Housing of a 40 kHz converter. It carries 603 N of thrust, earths the stack and shields 1,000 V. Datum: rear end, resting on a flat plate; angles from the cable socket.

- Cap inside the rear: 35.95 mm diameter, with dimples for M5 set screws at 6.3 mm, every 90°.
- Socket at 24 mm: 17.5 mm square flange, M2 screws on a 12.7 mm square, 8.8 mm boss; needs earth contact.
- Cooling inlet: G1/8, at 50 mm, 0°. Air leaves past the ceramic.
- Lead holder, inserted from the front: 35.8 mm diameter, stepping up to 36.8 mm at 56 mm; M3 set screw at 59 mm, 120°.
- Transducer: lip 38.95 mm, rear face at 103 mm, pushed back by the thrust. Behind it an earthed 36 mm skirt reaches to 95.1 mm.
- Clamp ring: M40 × 1, thread from 107.2 to 111.6 mm, 1.8 kN.
- 400 a year.

The lead holder and the transducer each need a shoulder, so I turn the bores in steps from 45 × 5 mm tube in 6061: 36 mm at the rear, 37 mm from 56 mm on, and 39 mm from 103 mm on. The outside is 44.5 mm and the length 113 mm.

The shoulder at 103 mm takes thrust and clamping, 2.4 kN on about 80 mm², or 30 MPa.

The socket gets a milled flat 20 mm from the axis. It is 19.5 mm wide, enough for the flange, and leaves 2 mm of wall over the bore.

Air leaves by 24 holes of 3.3 mm at 99.5 mm. They open only onto the skirt, 0.5 mm inside the bore, so a probe finds earthed metal. The wall between them still has about 180 mm², so 603 N gives 3.3 MPa.

The tube is anodised blue. Shoulder and flat are masked, because the coating would break the earth path.

The model, in build123d:

```python
"""Converter tube."""

from build123d import *

M2 = (2, 0.4, 1.6)
M3 = (3, 0.5, 2.5)
M5 = (5, 0.8, 4.2)
M40_FINE = (40, 1, 39)
PIPE = (9.73, 0.907, 8.8)  # G1/8 ports; the R1/8 fittings seal in them by their taper and sealant, and are drawn parallel
EDGE = 0.3  # broken edge
LEAD = 0.5  # lead-in chamfer
TUBE_D, TUBE_L = 44.5, 113
TUBE_BORE, CHAMBER_D = 36, 37  # behind and ahead of the lead holder's step
SET_SCREWS = 4
SET_SCREW_AT = 6.3
SET_SCREW_MOUTH = 5.7
SOCKET_AT, SOCKET_FLAT, SOCKET_FLAT_L = 24, 20, 18
SOCKET_HOLE = 9
COOLING_AT = 50
VENTS, VENT_D, VENT_AT = 24, 3.3, 99.5
MOUNT_AT, TUBE_THREAD_L = 103, 7  # the bare shoulder that takes the weld force and earths the stack
HOLDER_AT = 56
HOLDER_T = 6
HOLDER_SCREW_ANGLE = 120
SHV_HOLES = 12.7
UP = (Align.CENTER, Align.CENTER, Align.MIN)
DOWN = (Align.CENTER, Align.CENTER, Align.MAX)
CUT = Mode.SUBTRACT


def half_section(*points):
    """Half of a turned piece's section, from (diameter, z) corners."""
    with BuildSketch(Plane.XZ, mode=Mode.PRIVATE) as half:
        Polygon(*[(d / 2, z) for d, z in points], align=None)
    return half.sketch


def facing(origin, outward, across=None):
    """A place on a face, with z pointing out of the metal."""
    return Plane(origin, x_dir=across, z_dir=outward).location


def radial(angle, radius, z):
    """A place on a round face, the angle counted from +y; x lies along the centreline."""
    return Rot(0, 0, angle) * facing((0, radius, z), (0, 1, 0), (0, 0, 1))


SET_SCREW_ANGLES = [k * 360 / SET_SCREWS for k in range(SET_SCREWS)]
HOLDER_SCREW_AT = HOLDER_AT + HOLDER_T / 2

outside, wall = TUBE_D / 2, TUBE_D / 2 - TUBE_BORE / 2
with BuildPart() as tube:
    revolve(half_section(
        (TUBE_BORE + 2 * LEAD, 0), (TUBE_D - 2 * EDGE, 0), (TUBE_D, EDGE), (TUBE_D, TUBE_L), (M40_FINE[0], TUBE_L), (M40_FINE[0], TUBE_L - TUBE_THREAD_L),
        (M40_FINE[2], TUBE_L - TUBE_THREAD_L), (M40_FINE[2], MOUNT_AT), (CHAMBER_D, MOUNT_AT), (CHAMBER_D, HOLDER_AT), (TUBE_BORE, HOLDER_AT), (TUBE_BORE, LEAD)), Axis.Z)
    with Locations(radial(0, SOCKET_FLAT, SOCKET_AT)):
        Box(SOCKET_FLAT_L, TUBE_D, wall, align=UP, mode=CUT)
        Cylinder(SOCKET_HOLE / 2, 2 * wall, align=DOWN, mode=CUT)
        with GridLocations(SHV_HOLES, SHV_HOLES, 2, 2):
            Cylinder(M2[0] / 2, 2 * wall, align=DOWN, mode=CUT)
    with Locations(radial(0, outside, COOLING_AT)):
        Cylinder(PIPE[0] / 2, 2 * wall, align=DOWN, mode=CUT)
    with Locations(*[radial(angle, outside, SET_SCREW_AT) for angle in SET_SCREW_ANGLES]):
        CounterSinkHole(M5[0] / 2, SET_SCREW_MOUTH / 2, 2 * wall, 90)
    with Locations(*[radial(k * 360 / VENTS, outside, VENT_AT) for k in range(VENTS)]):
        Cylinder(VENT_D / 2, 1.5 * wall, align=DOWN, mode=CUT)
    with Locations(radial(HOLDER_SCREW_ANGLE, outside, HOLDER_SCREW_AT)):
        Cylinder(M3[0] / 2, wall, align=DOWN, mode=CUT)

result = tube.part
```
